Where a vehicle's upright drive shaft meets its long shaft, this housing holds both in line. The axes cross at zero; y is forward, z up.

- Chassis rails stand at each side, inner faces at x = ±20.1, with cross pins at y = 0 and −24, z = 0. Pins take 4.9 mm holes in 7.8 mm of material, counterbored 6.2 mm wide and 0.8 mm deep at both ends for their collars and snap lips.
- The long shaft, a 4.8 mm cross axle, comes from aft. Its gear is 21.6 mm across, and the collar behind it ends at y = −19.8. Both are fitted from below.
- The upright shaft comes from above in its own bearing lid, 12 mm wide along y. The lid's tongue spans x = ±12, and its flange sits at z = 16.9. Two 2.2 mm tapping screws hold it at x = ±16.

The lid passes on 70 N sideways and 14 N upward. It all runs wet. One a year.

The long shaft's gear must go in from below and the lid from above, so the housing is a U: two cheeks joined by a wall at the aft end, open in front, above and beneath. The cheeks stand 24.2 mm apart, which clears the gear by 1.3 mm a side. They are 7.8 mm thick, enough for the rails' pins. Over them the housing measures 39.8 mm, a sliding fit between the rails.

The aft wall is also 7.8 mm thick. A 5.1 mm hole through it is the long shaft's bearing, and its inner face, at y = −20.1, stops the collar after 0.3 mm.

The lid must not shift under 70 N. The cheeks guide its tongue sideways with 0.1 mm of play a side, and a channel 12.2 mm wide and 2 mm deep across their tops holds it fore and aft. The screws then only take the lift. Their 1.7 mm pilot holes are 8 mm deep. Sintered nylon gives this shape in one piece.

CAD program (build123d, mm):

```python
"""Angle box."""

import functools
from build123d import *

X, Y, Z = Vector(1, 0, 0), Vector(0, 1, 0), Vector(0, 0, 1)
SIDES = (-1, 1)  # port, starboard
CUT = Mode.SUBTRACT
PITCH = 8
BEAM = 7.8
HALF = BEAM / 2
HOLE, HOLE_LEAD_IN, COUNTERBORE, COUNTERBORE_DEPTH = 4.9, 0.3, 6.2, 0.8
SINTERED_HOLE = 4.85  # pin holes are drawn as sintered, and then drilled to the kit's size
BARB_ROOM = 1.6
BEARING_HOLE = 5.1
PLAY = 0.2
UNIT_HALF = 20 - 0.1  # units that fit between two rails are five holes wide
PILOT = 1.7
INNER_X = 16
ANGLE_LID_HALF = 6
ANGLE_LID_FLANGE = 3


def at(point, x=X, z=Z):
    """A place: its origin, and where the piece's x and z point."""
    return Location(Plane(origin=point, x_dir=x, z_dir=z))


def facing(point, way):
    """A place whose z points that way."""
    return at(point, Y if abs(way.X) > 0.9 else X - way * way.X, way)


def block(xs, ys, zs, mode=Mode.ADD):
    """A box between two values on each axis."""
    with Locations((min(xs), min(ys), min(zs))):
        Box(abs(xs[1] - xs[0]), abs(ys[1] - ys[0]), abs(zs[1] - zs[0]), align=Align.MIN, mode=mode)


def both(half):
    return -half, half


def drum(d, start, way, length, mode=Mode.ADD):
    """A boss or hole from a point along a direction."""
    with Locations(facing(start, way)):
        Cylinder(d / 2, length, align=(Align.CENTER, Align.CENTER, Align.MIN), mode=mode)


def turned(*points, mode=Mode.ADD):
    """A body of revolution about z, from its (radius, z) outline."""
    with BuildSketch(Plane.XZ) as outline:
        Polygon(*points, align=None)
    revolve(outline.sketch, axis=Axis.Z, mode=mode)


@functools.cache
def pin_hole_cutter():
    land = HALF - COUNTERBORE_DEPTH
    end = land + BARB_ROOM
    side = [(SINTERED_HOLE / 2, land - HOLE_LEAD_IN), (HOLE / 2 + HOLE_LEAD_IN, land), (COUNTERBORE / 2, land), (COUNTERBORE / 2, end - 0.6), (HOLE / 2, end), (0, end)]
    with BuildPart() as cutter:
        turned(*side, *[(r, -z) for r, z in reversed(side)])
    return cutter.part


def pin_holes(centres, way):
    """Kit pin holes, with a counterbore and a lead-in at both ends."""
    with Locations(*[facing(centre, way) for centre in centres]):
        add(pin_hole_cutter(), mode=CUT)


ANGLE_LID_TOP = 2 * PITCH + HALF
ANGLE_LID_SEAT = ANGLE_LID_TOP - ANGLE_LID_FLANGE

# Carries the long shaft, and in a channel the lid with the drop shaft
with BuildPart() as part:
    block(both(UNIT_HALF), (-3 * PITCH - HALF, PITCH), both(HALF))
    block(both(UNIT_HALF), both(PITCH), (0, ANGLE_LID_SEAT + 2))
    block(both(INNER_X - HALF), (HALF - 3 * PITCH, PITCH), (-HALF, ANGLE_LID_TOP), CUT)
    block(both(UNIT_HALF), both(ANGLE_LID_HALF + PLAY / 2), (ANGLE_LID_SEAT, ANGLE_LID_TOP), CUT)
    pin_holes([(s * INNER_X, -k * PITCH, 0) for s in SIDES for k in (0, 2, 3)], X)
    drum(BEARING_HOLE, (0, 0, 0), -Y, 4 * PITCH, CUT)
    for s in SIDES:
        drum(PILOT, (s * INNER_X, 0, ANGLE_LID_SEAT), -Z, 8, CUT)

result = part.part
```
